A vibrating parts feeder twists its 11 kg bowl at 50 Hz, and needs a heavy foot to work against. From the centre of the foot's top face, it takes five M8 bolts for spring blocks at 84.4 mm radius, 72° apart with the first at -5.9°, and two M6 magnet screws at 38 mm on the 0° and 180° lines. A cover shell, 230 mm outside and 1.2 mm thick, reaches 9 mm below the top. Its three M4 screws lie 4.5 mm below the top at 20°, 140° and 200°. Three rubber buffers, 20 mm across and 15 mm high with M6 studs, stand at 80 mm radius (50°, 170°, 290°) on a plate 38 mm below the top. The room is 250 mm across. Make 60 a year.

Mass is what this part is for, so it fills most of its room: 232 mm across and 34 mm high, about 10 kg in iron. Aluminium of that size would weigh under 4 kg and shake far more.

Sand casting gives the thick disc cheaply at this volume, from a simple pattern. Turning then trues the faces, and the mill adds the threads.

The underside stands 4 mm above the plate. The buffers are 15 mm high, so they sit in pockets 11 mm deep and 24 mm wide, which leaves 2 mm round the rubber. This keeps the feeder low without thinning the whole disc.

The top 9 mm is turned down to 227.4 mm. The cover slips over it with 0.1 mm all round and rests on the step. M8 threads 16 mm deep hold the spring blocks, which carry the alternating load; the magnet and buffers have M6 threads 12 mm deep.

The part in build123d (millimetres):

```python
"""Bowl base."""

import math
from build123d import *

UP = (0, 0, 1)
DOWN = (0, 0, -1)
LEFT = (-1, 0, 0)
RIGHT = (1, 0, 0)
BACK = (0, 1, 0)
LOW = (Align.CENTER, Align.CENTER, Align.MIN)
COARSE = {3: 0.5, 4: 0.7, 5: 0.8, 6: 1, 8: 1.25, 10: 1.5, 12: 1.75, 16: 2}  # ISO 261 pitches
DOOR_T = 1.2
FEEDER_PLATE = ((4, 290), (36, 290), (678, 690))
BOWL_BASE_Z, BOWL_BASE, COVER_SEAT = 728, (232, 34), 9
BUFFER, BUFFER_R, BUFFER_TURNS = (20, 15), 80, (50, 170, 290)
COVER_D = 230
COVER_SCREWS = (20, 140, 200)
PACKS, PACK_R, LEAN, LEAF, SPACER = 5, 84, 25, (24, 11, 1.5), (8.4, 23, 4)
SPRING_BOLT_IN = 30
DRIVE_H = 108  # from the base up to the carrier disc
MAGNET_HOLES = (-38, 38)


def at(point, way=UP, x=None):
    """A place whose z points along way."""
    return Plane(origin=point, x_dir=x or (BACK if way in (LEFT, RIGHT) else RIGHT), z_dir=way).location


def polar(radius, angle):
    return radius * math.cos(math.radians(angle)), radius * math.sin(math.radians(angle))


def boss(points, way, d, length, mode=Mode.ADD):
    with Locations(*[at(point, way) for point in points]):
        Cylinder(d / 2, length, align=LOW, mode=mode)


def drill(points, way, d, depth):
    boss(points, way, d, depth, Mode.SUBTRACT)


def tap(points, way, m, depth, pitch=None):
    """Blind threads, drilled three pitches deeper."""
    pitch = pitch or COARSE[m]
    drill(points, way, m, depth)
    drill(points, way, round(m - pitch, 1), depth + 3 * pitch)


def outline(corners):
    with BuildSketch() as sketch:
        Polygon(*[corner[:2] for corner in corners], align=None)
        for corner in corners:
            if len(corner) == 3:
                fillet(sketch.vertices().sort_by_distance(corner[:2])[0], corner[2])
    return sketch.sketch


def spin(sketch, mode=Mode.ADD):
    """Revolves a sketch of radius and height about z."""
    revolve(Plane.XZ * sketch, Axis.Z, mode=mode)


PACK_PLACES = [Rot(0, 0, 360 * k / PACKS) * Pos(PACK_R, 0, 0) for k in range(PACKS)]


def buffer_points():
    return [polar(BUFFER_R, turn) for turn in BUFFER_TURNS]


def pack_points(side):
    """The bolts of the spring blocks: -1 on the base, 1 under the carrier disc."""
    return [tuple((pack * spring_end(side) * Pos(0, -SPRING_BOLT_IN, 0)).position)[:2] for pack in PACK_PLACES]


def spring_end(side):
    """A spring block's place in its pack. The upper one is the lower one turned over about the pack's middle."""
    lean = math.radians(LEAN)
    half = LEAF[2] + SPACER[2] / 2
    lower = Pos(0, DRIVE_H / 2 * math.tan(lean) - half / math.cos(lean), 0)
    return lower if side < 0 else Pos(0, 0, DRIVE_H) * Rot(180, 0, 0) * lower


d, high = BOWL_BASE
r, inside = d / 2, COVER_D / 2 - DOOR_T - 0.1
sunk = BUFFER[1] - (BOWL_BASE_Z - high - FEEDER_PLATE[2][1])
with BuildPart() as base:
    spin(outline([(0, -high), (r - 1, -high), (r, 1 - high), (r, -COVER_SEAT), (inside, -COVER_SEAT), (inside, -1), (inside - 1, 0), (0, 0)]))
    drill([(x, y, -high) for x, y in buffer_points()], UP, BUFFER[0] + 4, sunk)
    tap([(x, y, sunk - high) for x, y in buffer_points()], UP, 6, 12)
    tap([(x, y, 0) for x, y in pack_points(-1)], DOWN, 8, 16)
    tap([(x, 0, 0) for x in MAGNET_HOLES], DOWN, 6, 12)
    for turn in COVER_SCREWS:
        with Locations(Rot(0, 0, turn)):
            tap([(inside, 0, -COVER_SEAT / 2)], LEFT, 4, 8)

result = base.part
```
